What is needed is a closure for the mouth of a stator slot, to keep the coil's wires out of the air gap. Sizes are radii from the motor's axis.

- Tooth tips: their inner faces lie at 27.7 mm, with a mouth of 2.2 mm between them. The slot is 4.7 mm wide there and widens outward by 20 degrees in all.
- A 0.25 mm film already lines both side walls, up to 27.7 mm.
- The rotor turns at 25.9 mm, at up to 5,250 rpm.
- The stack is 51 mm long. Wire and iron must be 2.4 mm apart along any surface, at 460 V.
- The part goes in lengthwise with the coil, and is varnished there at class B, 130 °C.
- Yearly need: 27,000.

A flat strip would close the mouth but leave a direct path round its edges to the tooth tips. This one is cupped instead: its back lies under the tips at radius 27.7 mm, and two legs run outward along the teeth to 31.7 mm. They lie inside the lining film and lap it by over 3 mm, which exceeds the 2.4 mm asked.

The back is about 4.2 mm wide over a 2.2 mm mouth, so it bears on both tooth tips and cannot slip into the air gap.

Polyester film of 0.35 mm is stiff enough to slide in lengthwise beside the wires, and the fold stiffens it further. The outer fold radius is 0.75 mm. Its 57 mm length stands 3 mm out of each end of the stack, for the same creepage there. It is cut by laser and folded hot, so that it keeps its cup.

CAD program (FreeCAD, mm):

```python
"""Slot wedge. A cupped closure under the tooth tips; its legs lie inside the liner and lap it by over 3."""

import math
import FreeCAD as App
import Part
from FreeCAD import Vector

SHEET_T = 0.5
SHEETS = 102
STACK_L = SHEETS * SHEET_T
SLOTS = 18
TOOTH = 5
SLOT_TOP = 27.7
LINER_T, WEDGE_T, WEDGE_LEG, WEDGE_R = 0.25, 0.35, 4, 0.75
CUFF = 3  # liners and wedges stand so far out of the stack, for the creepage from wire to iron that UL 1004 asks at 460 V
LINER_L = STACK_L + 2 * CUFF
SLOT_PITCH = 360 / SLOTS


def slope(angle):
    return math.tan(math.radians(angle))


def slot_half(x, inset=0.0):
    """Half the width of a slot at x along its middle, inset from the teeth."""
    return x * slope(SLOT_PITCH / 2) - (TOOTH / 2 + inset) / math.cos(math.radians(SLOT_PITCH / 2))


WEDGE = dict(back=SLOT_TOP, tips=SLOT_TOP + WEDGE_LEG, inset=LINER_T, thickness=WEDGE_T, radius=WEDGE_R)


def folded_film(back, tips, inset, thickness, radius):
    """The section of a film that is folded to a U: its back lies across the slot, and its legs run along the teeth, inset from them, to their tips."""
    lean = thickness * math.sin(math.radians(SLOT_PITCH / 2))
    outer_tip = Vector(tips, slot_half(tips, inset), 0)
    inner_tip = Vector(tips + lean, slot_half(tips + lean, inset + thickness), 0)
    # both faces of the film bend about the same centre
    centre = Vector(back + radius, slot_half(back + radius, inset + radius), 0)
    leg_normal = 90 + SLOT_PITCH / 2

    edges = []
    for tip, r in ((outer_tip, radius), (inner_tip, radius - thickness)):
        upper = [tip]
        for angle in (leg_normal, (leg_normal + 180) / 2, 180):
            a = math.radians(angle)
            upper.append(centre + Vector(r * math.cos(a), r * math.sin(a), 0))
        lower = [Vector(p.x, -p.y, 0) for p in upper]
        edges += [
            Part.makeLine(upper[0], upper[1]),
            Part.Arc(upper[1], upper[2], upper[3]).toShape(),
            Part.makeLine(upper[3], lower[3]),
            Part.Arc(lower[3], lower[2], lower[1]).toShape(),
            Part.makeLine(lower[1], lower[0]),
        ]
    for side in (1, -1):
        edges.append(Part.makeLine(Vector(outer_tip.x, side * outer_tip.y, 0),
                                   Vector(inner_tip.x, side * inner_tip.y, 0)))
    return Part.Face(Part.Wire(Part.sortEdges(edges)[0]))


film = folded_film(**WEDGE)
film.translate(Vector(0, 0, -CUFF))
wedge = film.extrude(Vector(0, 0, LINER_L))

result = wedge
Part.show(result)
```
